Mesh panels close the bays of a machine's safety fence. Each panel has an upright member at either side, which ties it to the fence post. Heights count from the panel's lower edge, 170 mm above the floor.

- The panel is 2,330 mm high and fills the 850 mm between two posts, or 340 mm in two narrow bays.
- The post's face touches the member and has M6 threads at 130 and 2,210 mm.
- Cross members, 30 mm deep, are welded to the opposite side with their middles at 15, 1,165 and 2,315 mm.
- Wire mesh is welded to the outer face.
- A person may push with 500 N, square to the panel, at 1,030 mm.
- Panels are put in and taken out without moving the posts.
- 24 per fence, which makes 960 a year.

Square tube, 30 x 30 x 2 mm, gives flat faces for the post, the mesh and the cross members. It is sawn to 2,330 mm from mild steel, drilled in a jig and coated with the finished panel.

The worst push lands on this member between its two fixings, 2,080 mm apart. It bends the tube with 500 x 900 x 1,180 / 2,080 = 255 N m. With a section modulus of about 1,870 mm³ the stress is 137 MPa, against a yield of 235. The mesh will lower it further.

Each fixing has a 6.6 mm hole in the wall next to the post and an 11 mm hole opposite. The M6 head and its key pass through the larger one, so the screw clamps a single wall and can't crush the tube. These holes lie at the fixings, where the bending is close to nothing.

As drawn, the panel can't be put in without moving the posts. Two of these members and the 790 mm cross members between them make 850 mm, exactly the gap, and cross members of 280 mm fill the narrow bay in the same way; paint and welding errors come on top. So the designer of the cross members is asked to cut them 4 mm shorter, to 786 and 276 mm, before any panel is made; that makes the panels 846 and 336 mm wide. Slotted steel shims, pushed in at the screws, then fill the 2 mm left at each side, and this member stays as it is.

CAD program (FreeCAD, mm):

```python
"""Stile."""

import FreeCAD as App
import Part
from FreeCAD import Vector

X, Z = Vector(1, 0, 0), Vector(0, 0, 1)
CLEAR = {3: 3.4, 4: 4.5, 5: 5.5, 6: 6.6, 8: 9, 10: 11, 12: 13.5, 16: 17.5, 20: 22, 24: 25}
SINK = {3: 6.5, 4: 8, 5: 10, 6: 11, 8: 15, 10: 18, 12: 20, 16: 26, 20: 40, 24: 48}
FENCE_HEIGHT = 2500
FRAME, FRAME_WALL = 30, 2
PANEL_BOTTOM = 170
PANEL_SCREW_Z = (300, 2380)


def rounded_bar(length, width, height, radius):
    bar = Part.makeBox(width, height, length, Vector(-width / 2, -height / 2, 0))
    upright = [e for e in bar.Edges if e.BoundBox.ZLength > length / 2]
    return bar.makeFillet(radius, upright)


def rods(way, points, d, length):
    """Cylinders from the points along "way"."""
    return [Part.makeCylinder(d / 2, length, p, way) for p in points]


def box_tube(length, width, height, wall):
    """A length of rectangular hollow section from the origin along Z."""
    outside = rounded_bar(length, width, height, 1.5 * wall)
    inside = rounded_bar(length, width - 2 * wall, height - 2 * wall, 0.5 * wall)
    return outside.cut(inside)


def make_stile():
    tube = box_tube(FENCE_HEIGHT - PANEL_BOTTOM, FRAME, FRAME, FRAME_WALL)
    holes = []
    # the screw clamps one wall; its head and key pass through the other
    for out, d in ((-X, CLEAR[6]), (X, SINK[6])):
        points = [out * (FRAME / 2) + Z * (z - PANEL_BOTTOM) for z in PANEL_SCREW_Z]
        holes += rods(-out, points, d, FRAME_WALL)
    return tube.cut(holes)


result = make_stile()
Part.show(result)
```
